A hand-turned stainless spindle sets the air bled into a vacuum pump. This part holds the spindle in the pump's housing, guides it and limits its opening. Heights are from the housing's flat top, up positive.

- Housing: M24 × 1.5 thread, 15 deep, into a chamber. An air hole enters the chamber below −15 and must stay open.
- Spindle: M10 × 1 stem. Its head is 15.8 in diameter, with its top at −7 when shut. It must stop after six turns, 6 mm higher.
- The head carries an O-ring of 12.5 × 2 in a groove 12.6 in diameter, from −11 to −8.4 when shut. The ring must drag lightly in this part over the whole travel, so that the setting holds.
- A knob covers it: its skirt starts at 2.5, with 39 mm of room inside up to 14.
- Fitted with a spanner; 3,000 a year.

Apart from two spanner flats, every surface is round about one axis, so the bush is turned from bar. Free-cutting brass C360 runs well against a stainless thread, and nickel plating protects it.

The opening stop sets the inside. The head's top starts at −7 and rises 6, so the bore's roof lies at −1. Below it a 16 mm bore reaches down to −11, where the O-ring sits when shut. The ring is pressed to (16 − 12.6) / 2 = 1.7, a squeeze of 15%, which gives the drag. A chamfer at the mouth leads it in.

Above the roof, 11 mm of M10 × 1 thread guides the stem. Outside, the M24 thread ends at −11.5, clear of the air hole, and a relief under the flange lets the flange seat fully. The flange is 40 × 2, so it stays under the knob's skirt. The 26 mm neck has flats 22 apart for the spanner and ends at 10, inside the knob.

CAD program (CadQuery, mm):

```python
"""Ballast bush. Its roof is the spindle's opening stop."""

import cadquery as cq

M10_FINE = (10, 1, 9)
M24_FINE = (24, 1.5, 22.5)
BUSH_D, BUSH_T, BUSH_NECK_D, BUSH_AF, BUSH_H, BUSH_THREAD_L = 40, 2, 26, 22, 10, 11.5
HEAD_D = 16
HEAD_TOP = -7
TURNS = 6


def turned(profile):
    """Revolves corners (diameter, z) about Z."""
    return (
        cq.Workplane("XZ")
        .polyline([(d / 2, z) for d, z in profile])
        .close()
        .revolve(360, (0, 0, 0), (0, 1, 0))
    )


def flats(across, z0, z1):
    x = (across / 2 + 40) / 2
    return (
        cq.Workplane("XY", origin=(0, 0, z0))
        .pushPoints([(-x, 0), (x, 0)])
        .rect(40 - across / 2, 60)
        .extrude(z1 - z0)
    )


d, roof = M24_FINE[0], HEAD_TOP + TURNS * M10_FINE[1]
bush = turned([
    (HEAD_D + 1, -BUSH_THREAD_L),
    (d - 2, -BUSH_THREAD_L),
    (d, 1 - BUSH_THREAD_L),
    (d, -3),
    (d - 2.2, -3),
    (d - 2.2, 0),
    (BUSH_D, 0),
    (BUSH_D, BUSH_T),
    (BUSH_NECK_D, BUSH_T),
    (BUSH_NECK_D, BUSH_H),
    (M10_FINE[0], BUSH_H),
    (M10_FINE[0], roof),
    (HEAD_D, roof),
    (HEAD_D, 0.5 - BUSH_THREAD_L),
])
bush = bush.cut(flats(BUSH_AF, BUSH_T + 1, BUSH_H))

result = bush
```
